Each control dial of a laboratory instrument has two push keys in its middle, OK and Esc. Design the key; one shape must serve both sides.

- It sits on a switch stem 4 mm long and 4 mm across its crush ribs. The two stems stand 7 mm either side of the dial's axis. Datum: the stems' upper ends.
- The dial turns round the keys. Its recess is 44.2 mm across at the floor, 6 mm below the datum, and 44.6 mm at the rim, 2 mm above it.
- The keys fill the recess between them, must not touch the turning dial, and must move separately.
- Load: a light finger press, mostly above the stem.
- Indoor use, with wet gloves at times.
- It goes on without tools or loose parts.
- 2,400 a year.

Two equal halves of a disc fill the recess, and turning one by 180° gives the other, so one mould serves both. At 2,400 a year, moulded ABS suits a small visible part.

The disc is 43 mm across, which leaves about 0.7 mm to the turning dial all round. Each half stops 0.25 mm short of the middle, so the keys stay 0.5 mm apart and move separately. The crown rises to 2.8 mm above the stem's end, 0.8 mm proud of the dial's rim, where a finger finds it.

A 7 mm socket under the plate grips the stem over 3 mm. Its 3.92 mm bore is 0.08 mm smaller than the stem across its crush ribs. These give way as the key is pressed on, so it needs no screw or glue and the socket is hardly stretched. That grip also keeps the half disc from turning. The socket ends 1 mm above the foot of the stem, which leaves room for the press.

The model, in CadQuery:

```python
"""Key. Half of the dial's middle: OK on the left, Esc on the right.
Drawn on the right of the dial's axis; z = 0 is the foot of the stem, and the datum, its upper end, lies at z = 4."""

import math
import cadquery as cq

DRAFT = 1
KEY_D, KEY_X = 43, 7


def turned(*points, x=0):
    """A half section of (diameter, z) corners, revolved about the upright axis at x."""
    return (
        cq.Workplane("XZ", origin=(x, 0, 0))
        .polyline([(d / 2, z) for d, z in points])
        .close()
        .revolve(360, (0, 0, 0), (0, 1, 0))
    )


key = turned((0, 4), (KEY_D, 4), (KEY_D - 0.2, 5.8), (KEY_D - 2, 6.4), (0, 6.8))
key = key.cut(
    cq.Workplane("XY", origin=(-KEY_D, -KEY_D, 0))
    .box(KEY_D + 0.25, 2 * KEY_D, 8, centered=False)
)

# hollow stem, narrower toward its foot
foot_d = 7 - 2 * (4 - 1) * math.tan(math.radians(DRAFT))
stem = turned((3.92, 4), (7, 4), (foot_d, 1), (3.92, 1), x=KEY_X)

result = key.union(stem)
```
